Please design the bar that brings cleaning fluids over a spinning wafer. It lies level and swings about an upright axis, our datum.

Two fork plates hold it, each 12 mm thick with a 25.2 mm bore, their outer faces 41 mm either side of the axis; an M5 set screw presses on it in each. The supply fitting, G1/4 male with a 10 mm thread, enters the rear end, which lies 55 mm behind the axis. The wafer's centre passes 403 mm in front of the axis, and there an M6 nozzle with a 4 mm thread and a 9 mm hexagon points down. Provide a second, plugged M6 seat 120 mm out for a spare nozzle; its plug's thread is 7 mm long.

Dilute ammonia, peroxide, acid, pure water and nitrogen up to 60 °C follow one another at up to 3 bar. Each must push out the last: at most 15 mL inside. No metal may touch them. The wafer lies 69 mm below the bar's axis. 20 a year.

The 15 mL limit rules out pipe: an 18 mm bore would hold 117 mL as far as the nozzle. I start from solid 25 mm PP rod, which resists the fluids. Extruded rod is sold some tenths of a millimetre oversize and would jam in the fork's 25.2 mm bores, so its rear 100 mm is turned to between 24.9 and 25.0 mm. Then I gun-drill a 6 mm bore. It stops 3 mm past the nozzle's centre, 461 mm deep, so it holds 13 mL and leaves almost no dead end.

The rear end is tapped G1/4, 12 mm deep. Both nozzle seats get an 11 mm flat milled 11.5 mm from the axis, so the hexagons seal squarely, and an M6 thread 8 mm deep that opens into the bore.

The rod is 595 mm long and overhangs the fork by 499 mm. Its weight with water inside, 4.4 N/m, bends the tip about 1.4 mm at a modulus of 1,300 MPa. Creep will add to that, but the wafer is far enough below.

The model, in build123d:

```python
"""Spray bar, drawn upright: its rear end lies on z = 0, the swing axis crosses it at z = 55, and its +x side faces down in use."""

import math
from build123d import *

G18, G14 = 9.73, 13.16  # pipe threads G1/8 and G1/4
PITCH = {3: 0.5, 4: 0.7, 5: 0.8, 6: 1, 8: 1.25, G18: 0.907, 10: 1.5, 12: 1.75, G14: 1.337, 16: 1.5, 20: 1.5}
TABLE_X = -190
TABLE_Y = 372
ARM_X = -438
ARM_Y = 690
BAR_D, BAR_TAIL, BAR_TIP = 25, 55, 540
BLANK_AT, NOZZLE_AT = 120, round(math.hypot(TABLE_X - ARM_X, TABLE_Y - ARM_Y))  # from the swing axis (ARM): a plugged spare seat, and the nozzle that passes over the wafer's centre (TABLE)
BAR_SEATS = [BAR_TAIL + BLANK_AT, BAR_TAIL + NOZZLE_AT]
BAR_BORE = (6, BAR_SEATS[1] + 3)  # narrow, and ending just past the nozzle, so that each fluid drives out the one before
NOZZLE_THREAD, NOZZLE_SEAT, NOZZLE_FLAT = 6, 11.5, 11
BAR_TAP = (NOZZLE_THREAD, 8)
PORT = (G14, 12)
LOW = (Align.CENTER, Align.CENTER, Align.MIN)
CUT = Mode.SUBTRACT
DOWN = (0, 0, -1)
RIGHT = (1, 0, 0)


def aim(at, z_dir, x_dir=None):
    """A place whose z points along z_dir; where z_dir is square to the bar, its y points along the bar."""
    return Plane(at, x_dir or (RIGHT if z_dir[2] else (-z_dir[1], z_dir[0], 0)), z_dir).location


def disc(d, z0, z1, mode=Mode.ADD):
    with Locations((0, 0, z0)):
        Cylinder(d / 2, z1 - z0, align=LOW, mode=mode)


def tap_drill(d):
    return round(d - PITCH[d] + 0.01, 1)


def run_out(d):
    """How far a blind hole is drilled past its thread."""
    return math.ceil(2 * PITCH[d])


def tapped(d, depth):
    """A blind tapped hole, down from z = 0."""
    disc(d, -depth, 0, CUT)
    disc(tap_drill(d), -depth - run_out(d), 0, CUT)


with BuildPart() as bar:
    disc(BAR_D, 0, BAR_TAIL + BAR_TIP)
    disc(BAR_BORE[0], 0, BAR_BORE[1], CUT)
    with Locations(aim((0, 0, 0), DOWN)):
        tapped(*PORT)
    with Locations(*[aim((NOZZLE_SEAT, 0, z), RIGHT) for z in BAR_SEATS]):
        disc(NOZZLE_FLAT, 0, BAR_D, CUT)
        tapped(*BAR_TAP)
        disc(tap_drill(NOZZLE_THREAD), -NOZZLE_SEAT, 0, CUT)

result = bar.part
```
